Something has to keep a toy's wheel on its axle pin, and a child of five must be able to fit it and take it off with bare fingers.

The datum is the shoulder at the end of the pin's 4 mm journal. From there a cross stands out 2.6 mm: its arms are 1.4 mm wide and it measures 3.8 mm over the tips, which are chamfered 0.5 mm. The pin is hard acetal. The wheel's outer face lies 0.2 mm behind the shoulder and has a bore of 4.2 mm; the wheel turns at about 100 rpm while the pin stands still. The wheel must not be pinched.

The only load is the wheel's sideways push in play and in falls. It will be taken off and refitted many times. Make 100,000 a year.

Repeated fitting on a hard pin asks for a soft, tough plastic that recovers. I use high-density polyethylene, injection moulded; it also slides well where the turning wheel rubs.

The hole is a cross with 1.5 mm arms, 3.6 mm over the tips. It grips the pin's 3.8 mm cross by 0.2 mm, on the four tips only, so that the push is light, and the bush cannot turn with the wheel. With arms exactly as wide as the pin's 1.4 mm, a hole moulded slightly small binds on their flanks as well, so the hole's are 0.1 mm wider. The bush seats on the journal's shoulder, which keeps the wheel's 0.2 mm of play.

At 11 mm across, and 9 mm on the face toward the wheel, it covers the 4.2 mm bore widely and gives fingers something to hold. It is 3.4 mm thick, so the 2.6 mm cross ends inside it and no hard tip stands out.

A bevel of 1 mm by 1 mm runs all round the rim at the wheel's side, so that a fingernail gets under it anywhere. The gap to the wheel is only 0.2 mm, too little for a nail; with the bevel it opens to 1.2 mm at the rim. Nicks 1 mm wide in the rim would not do, as a child's fingernail is some 7 mm wide and cannot enter them. The mould parts where the bevel meets the rim, and bevel and hole draw one way.

CAD program (build123d, mm):

```python
"""Wheel bush."""

from build123d import *

PEG_TIP = 0.5
DRAFT = 1.0
SLEEVE_D = 11.0
CROSS_ARM = 1.4
CROSS_SPAN = 3.8
BUSH_LONG = 3.4
BUSH_BEVEL = 1.0  # all round the rim at the wheel's side, for a fingernail
BUSH_GRIP = 0.2  # on the tips of the cross
SLIP = 0.1  # the hole's arms are this much wider than the pin's, so their flanks stay free
UP = (Align.CENTER, Align.CENTER, Align.MIN)


def cross(arm, span):
    with BuildSketch() as section:
        Rectangle(span, arm)
        Rectangle(arm, span)
    return section.sketch


with BuildPart() as bush:
    with BuildSketch(Plane.XY.offset(BUSH_BEVEL)):  # the mould parts here
        Circle(SLEEVE_D / 2)
    extrude(amount=BUSH_LONG - BUSH_BEVEL, taper=DRAFT)
    fillet(bush.edges().group_by(Axis.Z)[-1], PEG_TIP)
    Cone(SLEEVE_D / 2 - BUSH_BEVEL, SLEEVE_D / 2, BUSH_BEVEL, align=UP)
    extrude(cross(CROSS_ARM + SLIP, CROSS_SPAN - BUSH_GRIP), BUSH_LONG, mode=Mode.SUBTRACT)

result = bush.part
```
